Needed: 400 a year of the block that ends a gantry's vertical ram. It supports the free end of the ball screw, and the customer's gripper is screwed to it. Positions are from the screw's axis.

- Gripper plate: 25 mm centring spigot, up to 2.5 mm high; four M6 screws at (±21, ±14).
- Load at the gripper: 370 N down, 125 N sideways.
- Screw end: two 608 bearings side by side, 22 mm outside, 14 mm together, with 3 mm of screw beyond them. Steel screw in a 680 mm aluminium frame, 5 to 40 °C; the bearings must be free to slide.
- Frame end: 110 × 50 mm. M5 threads at (±46.5, −18) and (±47, 19); 4 mm pins at (±22, −20.5). Cover pins, 3 mm, at (±14, 21.75).
- Strip guides at ±34: 17.2 × 44 mm, 11 mm proud.
- Ring buffer 36 mm outside, on the frame side.
- Dust from below. Room: 40 mm along the screw.

One face must take the gripper and the other the screw, and dust must not pass between them. So the bearing bore is blind. In a 30 mm block it goes 21.5 mm deep from the frame side, the gripper's recess takes 2.5 mm, and 6 mm of closed floor remain.

The 22 mm seat is 1.5 mm longer than the two bearings. Frame and screw differ by about 11 × 10⁻⁶ × 680 × 35 = 0.26 mm in warming, so the rest is for length tolerances. A narrower bore below leaves the inner rings and the screw's end free.

The M6 threads are 12 mm deep, ample for 370 N. They lie between the bearing and the 11 mm deep pockets for the strip guides. A 3 mm recess grips the buffer.

I mill it from 6061-T6 plate. The bearing seat is bored together with the face that meets the frame, which keeps the screw square. It is powder-coated on its four sides only. Both end faces are masked, with their bores, pockets and threads: a coat of 0.06 to 0.1 mm would narrow the bearing seat by 0.12 to 0.2 mm, and the bearings could not slide.

The part in CadQuery (millimetres):

```python
"""Z floating block. Its end is the tool face."""

import cadquery as cq

LEAD_IN = 0.5  # chamfer on seats, spigots and shaft ends
END_FLOAT = 1.5  # behind a floating bearing, for the tolerance of the screw's length and its warming
PITCH = {3: 0.5, 4: 0.7, 5: 0.8, 6: 1, 8: 1.25}
CLEAR = {3: 3.4, 4: 4.5, 5: 5.5, 6: 6.6, 8: 9}
COUNTERBORE = {3: 6.2, 4: 7.8, 5: 9.5, 6: 11, 8: 14}
BEARING_OUTSIDE, BEARING_WIDE = 22, 7  # 608
PILOT_HIGH = 2.5
WIDE, HIGH = 110, 50
RAIL_Y, SLOT = 34, 14
PORTS = ((46.5, 7), (47, 44))
PINS = (22, 4.5)
BOLT, GRIP = 5, 20
BEAD = 6.5
BUFFER_D, BUFFER_SEAT = 36, 3
FLOATING_LONG = 30
END_PIN, END_PIN_LONG = 4, 12  # ISO 2338, two between a frame and each end block
COVER_BEAD_Y, COVER_PIN, COVER_PIN_LONG = 14, 3, 12
# takes up the scatter of the cover pins' distance
PIN_SLOT_LONG, PIN_SLOT_WIDE = 4, COVER_PIN + 0.04
PIN_SLOT_DEEP, PIN_SLOT_MOUTH = COVER_PIN_LONG / 2 + 0.5, 0.3
SEAL_POCKET, SEAL_CHEEK = 11, 1.6  # travelling strips
GATE_AT, GATE_RELIEF = 8, 0.6  # a strip guide's gate, and the room for its vestige in the end block
BUFFER_TIGHT = 0.5
SCREW_TAIL = 3
TOOL_PILOT, TOOL_BOLTS = 25, (21, 14)
UP, DOWN = 1, -1
BOTH = (-1, 1)


def sink(body, spots, out, *steps):
    """Stepped holes into the face that looks up or down; steps are (diameter, depth)."""
    outline = [(0, steps[0][1]), *steps, (0, steps[-1][1])]
    points = [(d / 2, -out * depth) for d, depth in dict.fromkeys(outline)]
    cutter = cq.Workplane("XZ").polyline(points).close().revolve(360, (0, 0), (0, 1))
    for at in spots:
        body = body.cut(cutter.translate(at))
    return body


def tapped(body, spots, out, d, depth):
    """Blind threads, drilled three pitches deeper."""
    core, floor = round(d - PITCH[d], 1), depth + 3 * PITCH[d]
    return sink(body, spots, out, (d, 0), (d, depth), (core, depth), (core, floor), (0, floor + 0.3 * core))


def counterbored(body, spots, out, d, through, grip):
    return sink(body, spots, out, (COUNTERBORE[d], 0), (COUNTERBORE[d], through - grip),
                (CLEAR[d], through - grip), (CLEAR[d], through))


def seat(body, spots, out, d, depth):
    """An H7 bore with a lead-in."""
    return sink(body, spots, out, (d + 2 * LEAD_IN, 0), (d, LEAD_IN), (d, depth))


def doweled(body, spots, out, d, depth):
    """Blind reamed holes."""
    return sink(body, spots, out, (d + 0.6, 0), (d, 0.3), (d, depth + 0.5), (d - 0.2, depth + 0.5),
                (d - 0.2, depth + 1.5), (0, depth + 1.5 + 0.3 * (d - 0.2)))


# Z is the screw's axis and points away from the frame
body = cq.Workplane("XY").box(WIDE, HIGH, FLOATING_LONG, centered=(True, True, False)).edges("|Z").fillet(1)

# these pockets shut the strip guides in
pocket_wide, corner = SLOT + 2 * SEAL_CHEEK + 0.4, 3.5
pockets = (
    cq.Workplane("XY")
    .rarray(2 * RAIL_Y, 1, 2, 1)
    .rect(pocket_wide, HIGH - 3.6)
    .extrude(SEAL_POCKET)
    .edges("|Z")
    .fillet(corner)
)
gates = (
    cq.Workplane("XY")
    .pushPoints([(side * RAIL_Y + corner - pocket_wide / 2 - GATE_RELIEF, GATE_AT) for side in BOTH])
    .slot2D(3 * corner, 2 * corner, 90)
    .extrude(SEAL_POCKET)
)
body = body.cut(pockets).cut(gates)

end_pins = [(side * PINS[0], PINS[1] - HIGH / 2, 0) for side in BOTH]
body = doweled(body, end_pins, DOWN, END_PIN + 0.02, END_PIN_LONG / 2)
ports = [(side * y, z - HIGH / 2, FLOATING_LONG) for y, z in PORTS for side in BOTH]
body = counterbored(body, ports, UP, BOLT, FLOATING_LONG, GRIP)

# One cover pin slips into a hole, the other into a slot
pin_y = HIGH / 2 - BEAD / 2
body = doweled(body, [(-COVER_BEAD_Y, pin_y, 0)], DOWN, COVER_PIN + 0.02, COVER_PIN_LONG / 2)
pin_slot = (
    cq.Workplane("XY")
    .center(COVER_BEAD_Y, pin_y)
    .slot2D(PIN_SLOT_LONG, PIN_SLOT_WIDE)
    .extrude(PIN_SLOT_DEEP)
)
mouth = cq.selectors.BoxSelector(
    (COVER_BEAD_Y - PIN_SLOT_LONG / 2 - 0.1, pin_y - PIN_SLOT_WIDE / 2 - 0.1, -0.1),
    (COVER_BEAD_Y + PIN_SLOT_LONG / 2 + 0.1, pin_y + PIN_SLOT_WIDE / 2 + 0.1, 0.1),
)
body = body.cut(pin_slot).edges(mouth).chamfer(PIN_SLOT_MOUTH)

body = seat(body, [(0, 0, 0)], DOWN, BUFFER_D - BUFFER_TIGHT, BUFFER_SEAT)
body = seat(body, [(0, 0, BUFFER_SEAT)], DOWN, BEARING_OUTSIDE, 2 * BEARING_WIDE + END_FLOAT)
# clear of the inner rings and the screw's tail
body = sink(body, [(0, 0, BUFFER_SEAT)], DOWN, (BEARING_OUTSIDE - 4, 0),
            (BEARING_OUTSIDE - 4, 2 * BEARING_WIDE + SCREW_TAIL + END_FLOAT))

body = seat(body, [(0, 0, FLOATING_LONG)], UP, TOOL_PILOT, PILOT_HIGH)
tool_bolts = [(a * TOOL_BOLTS[0], b * TOOL_BOLTS[1], FLOATING_LONG) for a in BOTH for b in BOTH]
body = tapped(body, tool_bolts, UP, 6, 12)

result = body
```
